- Top of a low two-legged support on an assembly fixture; the underside of a powertrain module may be set down on it.
- Stands on two steel tubes, 20 mm outside and 12 mm inside, 95 mm high, their axes 42 mm apart.
- An M8 × 120 countersunk screw goes down through each tube into a 25 mm plate below and needs at least 10 mm of thread there.
- The workpiece slides on, so nothing may stand above the top face.
- Load: up to 700 N, one seventh of a 500 kg module. Oily hands, indoors.
- 80 a year.

The screws fix the thickness more than the load does. They are 120 mm long and the legs take 95, so a 12 mm top leaves 13 mm of thread in the plate below. The load of 700 N midway between the legs gives 7.4 Nm, only 10 MPa in a section of 30 × 12 mm.

Screw heads must lie below the face, so both 9 mm holes are countersunk to 18 mm. That takes about 4.5 mm of depth and leaves 7.5 mm of steel under the heads.

The plate is 72 × 30 mm: 15 mm from each leg's axis to the edge. This covers the 20 mm tubes with 5 mm to spare and leaves 6 mm of metal beside each countersink. Corners are rounded to 4 mm. I laser-cut it from S235 and countersink it on a drill; blackening adds no thickness that would matter to the heads. The laser leaves the outer edges square and sharp, where hands reach and the workpiece slides on, so I tumble the plate before blackening, until they are broken by about 0.3 mm. That comes off the 5 and 6 mm above, at the faces only.

The part in CadQuery (millimetres):

```python
"""Narrow rest."""

import cadquery as cq


def both(points):
    """The right half of an outline or pattern, followed by its left half."""
    return [*points, *[(-x, y) for x, y in points[::-1] if x]]


CLEAR = {3: 3.4, 4: 4.5, 5: 5.5, 6: 6.6, 8: 9, 10: 11}  # clearance holes, ISO 273
COUNTERSINK = 2.24  # head over thread diameter, ISO 10642
REST_T = 12
EDGE_BREAK = 0.3  # on the outer edges, made by tumbling
NARROW_LEGS = both([(21, 0)])
legs = NARROW_LEGS

top = (
    cq.Workplane("XY")
    .box(2 * legs[0][0] + 30, 2 * legs[0][1] + 30, REST_T, centered=(True, True, False))
    .edges("|Z")
    .fillet(4)
    .faces("|Z")
    .edges()
    .chamfer(EDGE_BREAK)
    .faces(">Z")
    .workplane(origin=(0, 0, REST_T))
    .pushPoints(legs)
    .cskHole(CLEAR[8], 8 * COUNTERSINK, 90)
)

result = top
```
